A locknut on a ball screw has to press on the inner ring of a bearing that lies behind a fixed retainer. This ring carries the force between them.
- Journal: 8 mm, running into an M8 × 1 thread.
- Inner ring: 8 mm bore, 11.5 mm outside, in a bearing with its own seals.
- Retainer: bore 11.4 mm, ending 3 mm from the inner ring's face, at the bottom of a recess 16 mm wide and 1 mm deep that opens toward the locknut. The bore and this part together form a gap seal, so they must run close but never touch.
- The locknut, 15 mm over its corners, turns in front of this bore and must stay clear of the retainer.
- Load: the clamping force, plus up to 1,070 N of thrust; up to 3,000 rpm.
- A tilted clamping face would bend the journal.
- One a slide, 600 a year.

Parallel faces matter most here. The ring is turned from C45, then both faces are ground, so the nut's force stays straight on the journal.

Its length is 3.5 mm: the retainer's bore ends at 3 mm, so the locknut clears its edge by 0.5 mm. The nut dips 0.5 mm into the recess, where even its corners have (16 − 15)/2 = 0.5 mm of room all round. The outside is 11 mm, 0.2 mm from the retainer's bore all round. That is close enough to keep out chips and coarse dirt and wide enough not to rub, and it stays within the inner ring's 11.5 mm. Fine dust can pass the gap and is left to the bearing's own seals. The 8.1 mm bore slips over the thread.

The weakest section is at the bore's lead-in, 8.7 mm wide. Peak thrust there gives 1,070 / (π/4 × (11² − 8.7²)) = 30 MPa, to which the clamping force adds. Steel takes this with a large reserve. Blackening protects the surface.

CAD program (CadQuery, mm):

```python
"""Spacer."""

import cadquery as cq

MOUTH = 0.3  # lead-in of holes
SPACER_D, SPACER_L, SPACER_BORE = 11, 3.5, 8.1

result = (
    cq.Workplane("XY")
    .circle(SPACER_D / 2)
    .circle(SPACER_BORE / 2)
    .extrude(SPACER_L)
    .faces(">Z")
    .edges(cq.selectors.RadiusNthSelector(0))
    .chamfer(MOUTH)
)
```
